Please design a holder that keeps a capacitor beside a drone's battery plug and insulates the plug's bare solder cups, which carry up to 25 A, from each other.

All sizes are in mm, with x rearward and heights from the frame's underside; y = 0 is the middle of the craft. The plug's body starts at x = 33.2 and is 10.2 wide, from 2.15 to 7.35 high. Two cups, 2.2 across, reach 3.4 forward from it at y = ±2.5, height 4.75. The frame's top is at 3. A bracket begins at x = 34. Walls of the deck, which goes on later, stand at y = ±6.9 on either side, up to height 7.3.

The capacitor is 6.3 across and 11 long. It lies fore and aft at y = 0, height 9.4, with its rear end at x = 33.1. An antenna lead crosses above at height 14. The capacitor weighs 0.5 g, so a hard landing loads it with only 0.1 N.

The leads are already soldered into the cups when this part goes on, from above. 10,000 a year.

The load is negligible; what counts is insulation and fitting over finished solder joints. TPU does both, as it can snap over the cups and grip the capacitor without any fastener.

The collar is a block 4.6 mm long, from x = 29.3 to 33.9, and covers the cups and the first 0.5 mm of their leads. A block only 3 mm long would leave the front 1.1 mm of each cup bare. There only 2.8 mm of air would part the cups, and a loose strand of wire could short the battery across them. Two 2.2 mm bores fit the cups, each open below through a 1.6 mm slot. Pressed down from above, the slots spread over the cups and close under them. Solid TPU lies between the two cups, and about 1.1 mm of it between each cup and the capacitor.

The capacitor's bore is 6.1 mm for a 6.3 mm can, so it holds by squeeze. The top ends at 13.5 mm, below the antenna lead. At the rear a rebate fits over the back of the plug's body by 0.7 mm, which squares the collar to it and ends just short of the bracket.

Bores and slots all run fore and aft, so an injection mould draws them in one direction without slides.

CAD program (CadQuery, mm):

```python
"""Capacitor collar."""

import cadquery as cq

SIDES = (-1, 1)  # left, right
PLATE_T = 3
XT30_X = 33.2
XT30_Z = 2.15
XT30_W = 10.2
XT30_H = 5.2
XT30_PITCH = 5
XT30_AXIS = XT30_Z + XT30_H / 2
CUP_D = 2.2
XT30_PLAY = 0.1
COLLAR_X, COLLAR_T, COLLAR_SLOT = 29.3, 4.6, 1.6  # it starts 0.5 ahead of the cups, so that none of them is bare
COLLAR = [(6.8, PLATE_T), (6.8, 11.2, 1.8), (4.6, 11.2, 0.3), (4.6, 13.5, 1.2)]  # y, z, corner radius
CAP_D = 6.3
CAP_Z = 9.4


def both_flanks(half):
    """A cross-section (y, z) from its right half."""
    return [*half, *[(-y, z) for y, z in reversed(half)]]


section = cq.Workplane("YZ", origin=(COLLAR_X, 0, 0))

collar = section.polyline(both_flanks([p[:2] for p in COLLAR])).close().extrude(COLLAR_T)
for y, z, radius in COLLAR[1:]:
    for side in SIDES:
        corner = (COLLAR_X + COLLAR_T / 2, side * y, z)
        collar = collar.edges("|X").edges(cq.selectors.NearestToPointSelector(corner)).fillet(radius)

collar = collar.cut(section.pushPoints([(0, CAP_Z)]).circle(CAP_D / 2 - 0.1).extrude(COLLAR_T))

# it snaps down over the plug's cups once these are soldered
cups = section.pushPoints([(side * XT30_PITCH / 2, XT30_AXIS) for side in SIDES]).circle(CUP_D / 2).extrude(COLLAR_T)
slots = (
    section.pushPoints([(side * XT30_PITCH / 2, XT30_AXIS - XT30_H / 2) for side in SIDES])
    .rect(COLLAR_SLOT, XT30_H)
    .extrude(COLLAR_T)
)
collar = collar.cut(cups).cut(slots)

# room for the back of the plug's body
collar = collar.cut(
    cq.Workplane("XY", origin=(XT30_X, 0, XT30_Z)).box(
        COLLAR_T, XT30_W + 2 * XT30_PLAY, XT30_H + XT30_PLAY, centered=(False, True, False)
    )
)

result = collar
```
